- Fixed body of a robot joint's drive; the joint's torque must be measured in it. 100 a year.
- Torque 56 N m, peak 90; bending 55 N m.
- Datum: front face, z = 0, z toward the output.
- Held in a 58 mm socket, z 0–9.5, by radial M3 at 0°, 60°, 120°, 240°, 300°.
- Cap: M2 at 100°, 220°, 340° on a 54 mm circle.
- Controller board: 49.2 mm, at z 4.2, ears at 40°, 160°, 280°; bus and gauge leads pass the rim at 180° and 260°.
- Stator: 50 mm, z 10.8–18.8; windings 46.8 mm, to 22.8.
- Ring gear: 42 mm, z 23.8–27.6; carrier 32 mm, to 30.3.
- Output bearing: bore 45 mm, z 27.5–32.5.
- Needle race: 26 mm, z 30.6–36.4.
- On a 37 mm circle, from z 36.4 inward: M3 ties at 0°, 120°, 240°; a 5 mm pin 40° either side of each.
- Turning sleeve: 55 mm bore, narrowing to 53 mm at z 26–27.5; 1.5 mm O-ring at z 21.5.

Torque enters at the pins, and a little at the ring gear, and leaves at the rim, so a gauge next to the rim sees all of it. I thin the wall to 1.2 mm for 4 mm just behind the rim. There 56 N m gives 11 MPa of shear, about 1.7 times what the wall beside it would show. The band's bore is relieved to 50.6 mm, so that the stator doesn't stiffen it.

7075 keeps the body light and holds its many small threads. It is turned from both ends: stator, windings, ring gear and carrier step down from the front, and the bearing seat lies outside the end wall. That seat is ground.

The wall is 5.8 mm thick, as wide as the needle race, and grips the six pins over that length.

Notches in the rim let in the board's ears and the leads. The gauge's tail lies in an outside groove, which leaves the rim a closed ring.

The model, in FreeCAD:

```python
"""Front housing. Its front face, the brief's z = 0, lies at z = -33 here."""

from math import radians, tan
import FreeCAD as App
import Part
from FreeCAD import Vector

SPIGOT_PLAY = 0.05
BEARING_PRESS = 0.01
FINE_FIT = 0.02  # ground in reamed, tight or loose
LEAD = 0.4  # lead-in chamfer
PITCH = {2: 0.4, 2.5: 0.45, 3: 0.5, 4: 0.7, 5: 0.8}
SPIGOT_D = 58
FRONT_Z, RIM_Z = -33, -23.5  # the front housing's rim
RIM_LENGTH = RIM_Z - FRONT_Z
RADIAL_ANGLES = (0, 60, 120, 240, 300)  # the missing sixth screw clocks the joint
RADIAL_SEAT_R = 31.5
RIM_SCREW_R = 27
CAP_ANGLES, EAR_ANGLES, CAP_THREAD = (100, 220, 340), (40, 160, 280), 4.8
BUS_ANGLE = 180
GAUGE_ANGLE = 260
NOTCH_W, BUS_NOTCH_Z = 6.4, RIM_Z - 2
FLEX_GROOVE_R, FLEX_GROOVE_CORNER = 26.6, 1.6  # the torque flex's tail lies in a groove outside the rim, which stays a closed ring
BODY_D, BODY_END_Z = 54, -7.5
GAUGE_BAND = (50.6, 53, 4)  # the thin wall behind the rim that the torque gauges read: bore, outside, length
SEAL_D = 52.5
SEAL_Z = -11.5
SEAL_GROOVE_W = 2
STATOR_D = 50
STACK_END_Z = -14.2
WINDING_ROOM_D = 48.8
GEAR_Z, GEAR_W, RING_GEAR_D, CARRIER_ROOM_D = -9.2, 3.8, 42, 39.6
ROTOR_END_Z = -9.5
WALL_Z, WALL_END_Z = -2.4, 3.4  # the front housing's end wall
PIN_D = 5
PIN_R = 18.5
TIE_ANGLES = (0, 120, 240)
PIN_ANGLES = tuple(a + b for a in TIE_ANGLES for b in (40, 80))
OUTPUT_BEARING = (45, 56, 5)  # slim crossed rollers: bore, outside, width
FRONT_BEARING_Z = -5.5
NEEDLE_RACE = (15, 26, 5.8)  # its face also guides the cam and the rollers
CONTROLLER_Z = -28.8


def around(r, angles, z=0):
    """Places on a circle, each with its x pointing outward."""
    return [App.Placement(Vector(), App.Rotation(Vector(0, 0, 1), a)) * App.Placement(Vector(r, 0, z), App.Rotation())
            for a in angles]


def radial(z, r=RADIAL_SEAT_R, angles=RADIAL_ANGLES):
    """Places of the screws round a spigot, each with its z pointing outward."""
    turn = App.Placement(Vector(), App.Rotation(Vector(0, 1, 0), 90))
    return [place * turn for place in around(r, angles, z)]


FLIP = App.Placement(Vector(), App.Rotation(Vector(1, 0, 0), 180))


def half_section(*corners):
    """Half of a turned piece, from corners (diameter, z). A third number chamfers the corner."""
    points = [Vector(c[0] / 2, 0, c[1]) for c in corners]
    outline = []
    for i, (c, p) in enumerate(zip(corners, points)):
        if len(c) == 3:
            before, after = points[i - 1], points[(i + 1) % len(points)]
            outline.append(p + (before - p).normalize() * c[2])
            outline.append(p + (after - p).normalize() * c[2])
        else:
            outline.append(p)
    return Part.Face(Part.makePolygon(outline + [outline[0]]))


def revolve(face):
    """A full turn about the z axis."""
    return face.revolve(Vector(0, 0, 0), Vector(0, 0, 1), 360)


def tapped(d, depth):
    """A blind thread below z = 0, with the tap drill's run-on and point."""
    core, bottom = d - PITCH[d], depth + 2 * PITCH[d]
    return revolve(half_section((0, 0), (d, 0), (d, -depth), (core, -depth), (core, -bottom), (0, -bottom - core / 2 / tan(radians(70)))))


def reamed(d, depth):
    """A dowel's blind seat below z = 0, with the drill's run-on."""
    drill = round(d - 0.2, 1)
    return revolve(half_section((0, 0), (d, 0), (d, -depth), (drill, -depth), (drill, -depth - 0.6), (0, -depth - 0.6)))


def cut_at(shape, tool, places):
    """The shape less the tool at each place."""
    for place in places:
        shape = shape.cut(tool.transformed(place.toMatrix()))
    return shape


extra = 0
wide = 0

front, rim, pins = FRONT_Z - extra, RIM_Z - extra, PIN_R + wide / 2
seat, bore, stator = OUTPUT_BEARING[0] + wide + BEARING_PRESS, NEEDLE_RACE[1], STATOR_D + 0.05
groove, band = (SEAL_Z - SEAL_GROOVE_W / 2, SEAL_Z + SEAL_GROOVE_W / 2), rim + GAUGE_BAND[2]
housing = revolve(half_section(
    (stator, front, LEAD), (SPIGOT_D - SPIGOT_PLAY, front, LEAD), (SPIGOT_D - SPIGOT_PLAY, rim, LEAD), (GAUGE_BAND[1], rim), (GAUGE_BAND[1], band), (BODY_D, band),
    (BODY_D, groove[0]), (SEAL_D, groove[0]), (SEAL_D, groove[1]), (BODY_D, groove[1]), (BODY_D, BODY_END_Z, LEAD),
    (seat + 2.4, BODY_END_Z), (seat + 2.4, FRONT_BEARING_Z), (seat, FRONT_BEARING_Z), (seat, WALL_END_Z, LEAD),
    (bore, WALL_END_Z, LEAD), (bore, WALL_Z), (CARRIER_ROOM_D, WALL_Z), (CARRIER_ROOM_D, GEAR_Z + GEAR_W),
    (RING_GEAR_D, GEAR_Z + GEAR_W), (RING_GEAR_D, ROTOR_END_Z, 0.3), (WINDING_ROOM_D, ROTOR_END_Z), (WINDING_ROOM_D, STACK_END_Z), (stator, STACK_END_Z),
    (stator, band), (GAUGE_BAND[0], band), (GAUGE_BAND[0], rim), (stator, rim)))

notch = Part.makeBox(7, NOTCH_W, RIM_LENGTH + 1, Vector(-7 / 2, -NOTCH_W / 2, -RIM_LENGTH - 1))
for angles, floor in (((*EAR_ANGLES, GAUGE_ANGLE), CONTROLLER_Z), ((BUS_ANGLE,), BUS_NOTCH_Z)):
    housing = cut_at(housing, notch, around(RIM_SCREW_R, angles, floor - extra))

flex_groove = Part.makeBox(NOTCH_W, NOTCH_W, RIM_LENGTH, Vector(0, -NOTCH_W / 2, -RIM_LENGTH))
flex_groove = flex_groove.makeFillet(FLEX_GROOVE_CORNER, [e for e in flex_groove.Edges if abs(e.Length - RIM_LENGTH) < 1e-6])
housing = cut_at(housing, flex_groove, around(FLEX_GROOVE_R, (GAUGE_ANGLE,), rim))

screw_hole = Part.makeCylinder(3 / 2, 6, Vector(0, 0, -3))
housing = cut_at(housing, screw_hole, radial(rim - RIM_LENGTH / 2, RIM_SCREW_R))
housing = cut_at(housing, tapped(2, CAP_THREAD), [p * FLIP for p in around(RIM_SCREW_R, CAP_ANGLES, front)])
housing = cut_at(housing, tapped(2, 3.5), [p * FLIP for p in around(RIM_SCREW_R, EAR_ANGLES, CONTROLLER_Z - extra)])
housing = cut_at(housing, reamed(PIN_D - FINE_FIT, WALL_END_Z - WALL_Z), around(pins, PIN_ANGLES, WALL_END_Z))
housing = cut_at(housing, tapped(3, WALL_END_Z - WALL_Z + 2 * PITCH[3]), around(pins, TIE_ANGLES, WALL_END_Z))

result = housing.removeSplitter()
Part.show(result)
```
